A servo tilts the ROV's camera 50° each way, inside the dry hull. Design what holds the servo and the far pivot of the camera's cradle.

Origin: tilt axis, at the underside of the servo's ears. x forward, y up, z along the axis toward the horn.

- Servo body: x −16.7 to 6.1, 12.2 high, reaching back to z −15.9. Ears 2.5 thick, screw holes at x −19.2 and 8.6.
- Cradle's idle arm: 10 wide, bore 4, z −21.7 to −18.7. It points forward at mid-travel.
- Tray: its top is at y 0, with M3 threads at x −26, z −26 and 22. A bed 3 high covers x below −28.5, z −21.6 to 17.6. Ahead of x −22 the tray is open from z −22 to 18.

The servo stalls at 0.18 N m. Stop the arm mechanically between 52° and 60°, before the lens meets the window. One per vehicle, 100 a year.

The two ends of the tilt axis must line up across the servo, so I want frame and pivot in one piece. Milling that would take several set-ups. Printed in nylon powder it needs no tooling and no supports, which suits 100 a year.

A beam, 5 × 9 mm and 40 long, crosses the tray, with a foot at each end for an M3 screw. The feet miss the raised bed by 0.4.

From the beam a frame reaches forward under the servo's ears. It is 6 thick, because a 2 × 8 thread-forming screw passes 2.5 of ear and goes 5.5 into it. The opening leaves 0.25 at the body's top and both ends, and has no bar below.

Behind the servo, 0.2 clear of it, a 2.2 mm wall carries a 3.7 mm pivot for the arm's 4 mm bore. A roof of the same thickness ties wall and frame together, so the pivot leans less under load.

Blocks on the wall stop the arm at 55° each way, 5° past its working travel. The servo can then stall there without reaching the window.

The model, in OpenSCAD:

```openscad
// Servo mount. In the servo's axes: x forward, y up, z along the tilt axis.

$fn = 96;
eps = 0.01;

CLEAR_M3 = 3.4;
PILOT_HOLE = 1.7;  // for a thread-forming screw of 2 mm
TRAY_GAP = 40;
TILT_Y = 264;
TILT_STOP = 55;
SERVO_X = 2;
SERVO_L = 22.8;
SERVO_W = 12.2;
SERVO_NOSE = 6.1;
SERVO_DOWN = 15.9;
SERVO_HOLES = [-19.2, 8.6];
MOUNT_TOP = 9;
MOUNT_BACK = -27;
MOUNT_BEAM = 5;
MOUNT_FRAME = 6;
MOUNT_WALL = 2.2;
MOUNT_FOOT = 3;
MOUNT_SCREW = [24, 238];
ARM_W = 10;
ARM_T = 3;
PIVOT_D = 4;
WALL_Z = -SERVO_DOWN - 0.2 - MOUNT_WALL;
SIDES = [-1, 1];

low = -SERVO_W / 2;
beam = MOUNT_BACK + MOUNT_BEAM;

module foot() {
    difference() {
        translate([-4, 0, -4])
            cube([8, MOUNT_FOOT, 8]);
        translate([0, -eps, 0])
            rotate([-90, 0, 0])
                cylinder(d = CLEAR_M3, h = MOUNT_FOOT + 2 * eps);
    }
}

// under the servo's ears
module frame() {
    difference() {
        polygon([
            [beam, 0.5], [beam + 0.4, 0.5], [beam + 0.4, low], [11, low],
            [11, -low], [8, MOUNT_TOP], [beam, MOUNT_TOP]
        ]);
        translate([SERVO_NOSE - SERVO_L / 2, 0])
            square([SERVO_L + 0.5, SERVO_W + 0.5], center = true);
        for (x = SERVO_HOLES)
            translate([x, 0])
                circle(d = PILOT_HOLE);
    }
}

// the wall that carries the pivot
module wall() {
    polygon([
        [beam, 0.5], [beam + 2, 0.5], [beam + 2, low], [PIVOT_D / 2 + 1, low],
        [PIVOT_D / 2 + 1, MOUNT_TOP], [beam, MOUNT_TOP]
    ]);
}

// hard stops for the cradle's arm
module stops() {
    difference() {
        translate([-ARM_W, low])
            square([ARM_W, MOUNT_TOP - low]);
        circle(r = ARM_W / 2 + 0.5);
        for (s = SIDES)
            rotate(s * TILT_STOP)
                translate([0, -ARM_W / 2])
                    square([2 * ARM_W, ARM_W]);
    }
}

union() {
    translate([MOUNT_BACK, 0, -SERVO_X - TRAY_GAP / 2])
        cube([MOUNT_BEAM, MOUNT_TOP, TRAY_GAP]);

    for (s = SIDES)
        translate([MOUNT_SCREW[1] - TILT_Y, 0, s * MOUNT_SCREW[0] - SERVO_X])
            foot();

    translate([0, 0, -MOUNT_FRAME])
        linear_extrude(MOUNT_FRAME)
            frame();

    translate([0, 0, WALL_Z])
        linear_extrude(MOUNT_WALL)
            wall();

    // a roof ties wall and frame
    translate([beam, MOUNT_TOP - MOUNT_WALL, WALL_Z])
        cube([PIVOT_D / 2 + 1 - beam, MOUNT_WALL, -MOUNT_FRAME - WALL_Z + eps]);

    translate([0, 0, WALL_Z - ARM_T])
        linear_extrude(ARM_T + eps)
            stops();

    translate([0, 0, WALL_Z - ARM_T - 0.3])
        cylinder(r = PIVOT_D / 2 - 0.15, h = ARM_T + 0.3 + eps);
}
```
